A drone's payload plate hangs from a vertical aluminium tube, 30 mm outside with a 1 mm wall, and this part joins the tube's lower end to the plate. Taking the plate's top face and the tube's axis as datum, the plate has a 20 mm centre hole, 3 mm deep, and four M3 clearance holes on a 37 mm circle. The tube ends 2 mm above the plate. An M8 panel socket with 5 mm of M10 × 0.75 thread must face sideways, 11 mm up and midway between two of the M3 holes, where its lead enters through a 7 mm hole in the tube. At the same height a 4 mm hole for a pin runs across the tube, through both walls, 81° clockwise from the lead's hole as seen from above. A 1.7 kg payload pulls down with 435 N in a hard landing. Two are needed yearly; water must be able to drain.

Most of this piece is round about the tube's axis, so I turn it from 6061-T6 bar, mill the side features and anodise it.

The panel socket sets the wall. Its 5 mm of thread has to end before the tube, so the body is 44 mm across round a 30.2 mm bore, with a flat seat sunk to 20.5 mm from the axis. That leaves 5.4 mm for the thread. The same wall has room for four blind M3 threads, each with about 2 mm of metal on either side. A landing puts only 109 N on each.

The tube enters 18 mm and is bonded with epoxy. The landing load shears that bond at about 0.26 MPa. A 4 mm spring pin across the joint holds it even if the bond fails.

Underneath, a 19.9 mm pilot, 3 mm deep, centres the plate. A 12 mm hole through the floor lets water out.

The model, in CadQuery:

```python
"""Post collar. The payload socket's seat looks along +x."""

from math import cos, radians, sin, tan
import cadquery as cq

M3 = 3
M3_TAP = 2.5
EDGE = 0.5
PIN_D = 4
PIN_INSET = 9
COLLAR_D, COLLAR_H, COLLAR_BORE, COLLAR_FLOOR, COLLAR_EDGE, COLLAR_FOOT = 44, 20, 30.2, 2, 1, 1.5
COLLAR_PCD, COLLAR_THREAD, COLLAR_DRILL, COLLAR_PILOT_D, COLLAR_PILOT_H = 37, 8.5, 10.5, 20, 3
PILOT_PLAY = 0.1
OUTLET_THREAD = 10
OUTLET_SEAT = 20.5
OUTLET_SPOT_D = 15
DRAIN_D = 12
LOBES = 5
LOBE_START = 45
OUTLET_ANGLE = LOBE_START + 180 / LOBES  # from the spring pin's axis to the socket's, anticlockwise from above


def polar(r, angle, across=0):
    """The point r out along a direction, and across to its left."""
    a = radians(angle)
    return r * cos(a) - across * sin(a), r * sin(a) + across * cos(a)


COLLAR_SCREWS = [polar(COLLAR_PCD / 2, 45 + 90 * k) for k in range(4)]


def half_section(*points):
    """A closed outline of (radius, height) points, to revolve about Z."""
    return cq.Workplane("XZ").polyline(points).close()


def blind_hole(d, core, thread, depth):
    """The room of a tapped blind hole above z = 0: thread, core hole and the drill's point."""
    return half_section(
        (0, 0), (0, depth + core / 2 / tan(radians(70))), (core / 2, depth), (core / 2, thread), (d / 2, thread), (d / 2, 0)
    ).revolve(360, (0, 0, 0), (0, 1, 0))


r, bore, pilot = COLLAR_D / 2, COLLAR_BORE / 2, (COLLAR_PILOT_D - PILOT_PLAY) / 2
collar = half_section(
    (DRAIN_D / 2, -COLLAR_PILOT_H), (pilot - EDGE, -COLLAR_PILOT_H), (pilot, EDGE - COLLAR_PILOT_H), (pilot, 0),
    (r + COLLAR_FOOT, 0), (r + COLLAR_FOOT, EDGE), (r, EDGE + COLLAR_FOOT), (r, COLLAR_H - COLLAR_EDGE), (r - COLLAR_EDGE, COLLAR_H),
    (bore + EDGE, COLLAR_H), (bore, COLLAR_H - EDGE), (bore, COLLAR_FLOOR), (DRAIN_D / 2, COLLAR_FLOOR),
).revolve(360, (0, 0, 0), (0, 1, 0))

screw_hole = blind_hole(M3, M3_TAP, COLLAR_THREAD, COLLAR_DRILL)
for x, y in COLLAR_SCREWS:
    collar = collar.cut(screw_hole.translate((x, y, 0)))

pin_hole = (
    cq.Workplane("YZ", origin=(0, 0, COLLAR_FLOOR + PIN_INSET))
    .circle(PIN_D / 2)
    .extrude(COLLAR_D, both=True)
    .rotate((0, 0, 0), (0, 0, 1), -OUTLET_ANGLE)
)
collar = collar.cut(pin_hole)

seat = cq.Workplane("YZ", origin=(OUTLET_SEAT, 0, COLLAR_FLOOR + PIN_INSET))
collar = collar.cut(seat.circle(OUTLET_SPOT_D / 2).extrude(r))
collar = collar.cut(seat.circle(OUTLET_THREAD / 2).extrude(-OUTLET_SEAT))

result = collar
```
